A mowing deck hangs from its lift by four swinging links. Each link's lower end is pinned to one of these parts, which stands on the deck's 2 mm steel top plate.

Interfaces, from the top of that plate:
- Pin axis 18 mm up, across the machine.
- A 14 mm pivot bush bears on the part's outboard face. An M10 screw clamps it from outboard and reaches 10 mm past that face.
- The link is 8 mm thick, and its middle lies 4.25 mm outboard of the face.

Loads: up to 1.5 kN along the link, which leans as much as 62° from upright. The screw must hold without a nut, so that the links can be fitted from outboard alone.

Clippings, water and vibration. 1,200 a year.

With no nut allowed, the thread has to be in the lug itself. I make it 10 mm thick, which gives M10 one full diameter of engagement and uses all the screw's reach.

It is laser-cut from S235 plate, then drilled and tapped, and it welds straight onto the deck.

The foot is 64 mm long and tapers to a rounded top 16 mm above the pin. The long foot matters because the leaning link tries to tip the lug over, and the 2 mm plate beneath bends easily if the load arrives at one spot. About 11 mm of metal remains above the thread.

The link also pulls beside the plate's middle, with a lever of 5 + 4.25 = 9.25 mm. At 1.5 kN that bends the foot by 13,900 / (64 × 10² / 6) = 13 MPa, so the lug itself has plenty in hand.

The part in CadQuery (millimetres):

```python
"""Deck lug, lying flat: the origin is on the pin's axis and y points up, so the top of the deck plate is at y = -18."""

import cadquery as cq

CRANK_T = 10
PIN_THREAD = 10
LUG_UP = 18

result = (
    cq.Workplane("XY")
    .polyline([(32, -LUG_UP), (10, 16), (-10, 16), (-32, -LUG_UP)])
    .close()
    .extrude(CRANK_T)
    .edges("|Z")
    .edges(">Y")
    .fillet(14)
    .faces(">Z")
    .workplane(origin=(0, 0, 0))
    .hole(PIN_THREAD)
)
```
